- Weatherproof lower half of the electronics case on a polar rover's rear deck; a separate lid closes it.
- Holds a 428 x 448 mm equipment tray, about 7 kg. Cables above it loop up to 150 mm over the case floor.
- Four M8 screws pass through tray and floor into the deck, at 195 mm lengthwise and 205 mm crosswise from the centre.
- 12 cable sockets in the front wall, 5 sockets and 2 cable glands in the rear wall, all M16.
- Lid: four M5 screws, two in each side wall, 150 mm ahead of and behind the centre.
- Deck room: 600 mm crosswise, 580 mm lengthwise.
- Blown snow, -40 °C, shocks of 3 g.
- 2 a year.

At two a year the case should need no tool of its own. One blank of 2 mm 5052-H32 is cut by laser, all holes included, and four walls are folded up at a 3 mm inside radius.

Outside it measures 460 x 484 x 176 mm. That takes the tray with room at its edges and leaves over 20 mm above the highest cable loop.

The front sockets stand in two rows, at 46 and 72 mm. The rear row is at 110 mm. Each hole is 16.3 mm.

The 6.4 mm holes for the lid take clinch nuts, as 2 mm sheet is too thin for an M5 thread. The folded corners stay open by a slit, which ends at the floor in a notch 6 mm square and 7 mm high. A bead of sealant inside must fill both, with tape over the notch from outside until it sets. The case is powder coated.

CAD program (build123d, mm):

```python
"""Case."""

from math import hypot
from build123d import *

Z = Vector(0, 0, 1)


def grid(xs, ys):
    return [(x, y) for x in xs for y in ys]


def about(half, centre=0):
    return centre - half, centre + half


BOTH = (-1, 1)
CUT = Mode.SUBTRACT
CLEAR = {3: 3.4, 4: 4.5, 5: 5.5, 6: 6.6, 8: 9, 10: 11, 12: 13.5}
DECK_FEET = {"front": (-15, 450), "rear": (-845, -260)}  # x of the cross rails that are bolted to the frame
CASE_RAIL_XS = (-650, DECK_FEET["rear"][1])
CASE_SIZE = (460, 484, 176)
CASE_T = 2
CASE_BEND = 3
CASE_BOLTS = grid(about((CASE_RAIL_XS[1] - CASE_RAIL_XS[0]) / 2), about(205))
LID_SCREW_XS = about(150)
LID_SCREW_Z = CASE_SIZE[2] - 14
DRIVER_YS = {"selector": -145, "parking brake": -75, "throttle": -5, "steering": 65, "brake": 135}
GLAND_D = 16
FRONT_GLANDS = {  # y and z of each cable's socket or gland
    **{name: (y, 46) for name, y in DRIVER_YS.items()},
    **{name: (y, 72) for name, y in zip(("right boom", "front antenna", "encoder", "camera", "camera pan", "engine", "left boom"), range(-180, 181, 60))},
}
REAR_GLANDS = {name: (y, 110) for name, y in (("dome", -130), ("rear antenna", -95), ("logger", -60), ("return", 50), ("supply", 85), ("stop loop", 120), ("dish", 155))}


def mirrored(half):
    """A whole outline from the half on its +u side."""
    return [*half, *[(-p[0], *p[1:]) for p in reversed(half)]]


def outline(points, r=0, plane=Plane.XY):
    """A closed sketch. Its corners take the radius r, or their own third number."""
    with BuildSketch(plane) as sketch:
        Polygon(*[p[:2] for p in points], align=None)
        radii = [p[2] if len(p) > 2 else r for p in points]
        for radius in sorted(set(radii) - {0}):
            corners = [p for p, own in zip(points, radii) if own == radius]
            fillet([v for v in sketch.vertices() if any(hypot(v.X - p[0], v.Y - p[1]) < 1e-4 for p in corners)], radius)
    return sketch.sketch


def sheet_section(path, t, r):
    """The corners of a sheet of thickness t that lies to the left of a path, bent to the inside radius r."""
    points = [Vector(p) for p in path]
    ways = [(b - a).normalized() for a, b in zip(points, points[1:])]
    near, far = [], []
    for p, before, after in zip(points, [ways[0], *ways], [*ways, ways[-1]]):
        q = p + Z.cross(before + after) * (t / (1 + before.dot(after)))
        turn = before.cross(after).Z
        radii = (0, 0) if abs(turn) < 1e-6 else (r + t, r) if turn > 0 else (r, r + t)
        near.append((p.X, p.Y, radii[0]))
        far.append((q.X, q.Y, radii[1]))
    return near + far[::-1]


def pad(points, zs, r=0, plane=Plane.XY, mode=Mode.ADD):
    extrude(outline(points, r, plane.offset(zs[0])), amount=zs[1] - zs[0], dir=plane.z_dir, mode=mode)


def side_pad(points, ys, r=0, mode=Mode.ADD):
    """An outline in x and z, drawn out along y."""
    pad(points, (-ys[1], -ys[0]), r, Plane.XZ, mode)


def end_pad(points, xs, r=0, mode=Mode.ADD):
    """An outline in y and z, drawn out along x."""
    pad(points, xs, r, Plane.YZ, mode)


def oblong(us, vs):
    return [(us[0], vs[0]), (us[1], vs[0]), (us[1], vs[1]), (us[0], vs[1])]


def bosses(d, centres, zs, plane=Plane.XY, mode=Mode.ADD):
    with Locations(*[plane.location * Pos(u, v, (zs[0] + zs[1]) / 2) for u, v in centres]):
        Cylinder(d / 2, abs(zs[1] - zs[0]), mode=mode)


def side_bosses(d, centres, ys, mode=Mode.ADD):
    bosses(d, centres, (-ys[1], -ys[0]), Plane.XZ, mode)


def end_bosses(d, centres, xs, mode=Mode.ADD):
    bosses(d, centres, xs, Plane.YZ, mode)


def holes(d, centres, zs, plane=Plane.XY):
    bosses(d, centres, zs, plane, CUT)


def side_holes(d, centres, ys):
    side_bosses(d, centres, ys, CUT)


def end_holes(d, centres, xs):
    end_bosses(d, centres, xs, CUT)


def folded_tray(long, wide, high):
    """A floor with four walls folded up, by its outside sizes."""
    bend, gap = CASE_T + CASE_BEND, CASE_T + 0.2
    for shape, across, along in ((side_pad, long, wide), (end_pad, wide, long)):
        shape(sheet_section(mirrored([(-across / 2, high), (-across / 2, 0)]), CASE_T, CASE_BEND), about(along / 2 - bend - 1))
        for s in BOTH:
            shape(oblong(about(CASE_T / 2, s * (across - CASE_T) / 2), (bend + 2, high)), about(along / 2 - gap))


long, wide, high = CASE_SIZE
with BuildPart() as case:
    folded_tray(long, wide, high)
    holes(CLEAR[8], CASE_BOLTS, (0, CASE_T))
    end_holes(GLAND_D + 0.3, FRONT_GLANDS.values(), (0, long))
    end_holes(GLAND_D + 0.3, REAR_GLANDS.values(), (-long, 0))
    side_holes(6.4, grid(LID_SCREW_XS, [LID_SCREW_Z]), about(wide))  # for M5 clinch nuts

result = case.part
```
